Each cabinet has two drawers for linen and cutlery, and each drawer needs two of these sides: 800 a year, left and right.

Take lengths from the box's front face and heights from the slide's centreline. The bought slide is 400 mm long. Its rail, 29.8 mm high, lies on the side's outer face and has screw holes at 35, 200 and 365 mm, for 4 x 16 screws through 1.2 mm of steel. The box's front and back boards are 18 mm thick and end in upright tongues, 8 mm thick and 8 mm long. The tongues' outer faces lie 10 mm in from the box's ends. The bottom is a 6 mm panel with its underside at 35 mm below the centreline, and it reaches 5.8 mm into the side.

The opening extends 62 mm above and below the centreline. A full drawer weighs 200 N, half on each side.

The side hangs from three screws and has grooves from the inside, so it needs thickness: 18 mm plywood, 400 x 90 mm. The height leaves 17 mm free above and below in the opening.

The slide's pilot holes run along the middle of the outer face, 2.8 mm wide and 16 mm deep. Three screws share 100 N, and none breaks through.

Inside, a groove 6.2 mm wide and 6 mm deep runs the full length for the bottom. Below it remain 10 mm of board to carry the load. Two upright housings, 8.2 mm wide and deep, take the tongues and leave nearly 10 mm of wood at each end. A pull on the drawer's front thus bears on wood and not on glue alone.

All cuts run right through, so the router needs no corner cleaning. The ends are alike, and one piece serves left and right.

The model, in FreeCAD:

```python
"""Drawer side, lying with its inner face up. x counts from the middle of its length, with the box's front face at x = -200; y counts up from the slide's centreline, and z from the outer face."""

import FreeCAD as App
import Part
from FreeCAD import Vector

PANEL_T = 18
BACK_T = 6
FIT = 0.2  # play of a panel in its groove
HOUSING = 6
SCREW = {"slide": (4, 16)}  # wood screws
SLIDE_L = 400
SLIDE_T = 1.2
SLIDE_DX = (35, 200, 365)
BOX_H = 90
BOX_T = PANEL_T
TONGUE, BOTTOM_UP = 8, 10  # corner tongue; drawer bottom above the box's edge

bottom_groove = Part.makeBox(
    SLIDE_L,
    BACK_T + FIT,
    HOUSING,
    Vector(-SLIDE_L / 2, BOTTOM_UP - FIT / 2 - BOX_H / 2, BOX_T - HOUSING),
)

groove_w = TONGUE + FIT
corner_grooves = [
    Part.makeBox(
        groove_w,
        BOX_H,
        groove_w,
        Vector(
            s * (SLIDE_L / 2 - BOX_T + TONGUE / 2) - groove_w / 2,
            -BOX_H / 2,
            BOX_T - groove_w,
        ),
    )
    for s in (1, -1)
]

d, length = SCREW["slide"]
pilots = [
    Part.makeCylinder(0.7 * d / 2, round(length - SLIDE_T + 1), Vector(x - SLIDE_L / 2, 0, 0))
    for x in SLIDE_DX
]

wall = Part.makeBox(SLIDE_L, BOX_H, BOX_T, Vector(-SLIDE_L / 2, -BOX_H / 2, 0))
for tool in [bottom_groove] + corner_grooves + pilots:
    wall = wall.cut(tool)

result = wall.removeSplitter()
Part.show(result)
```
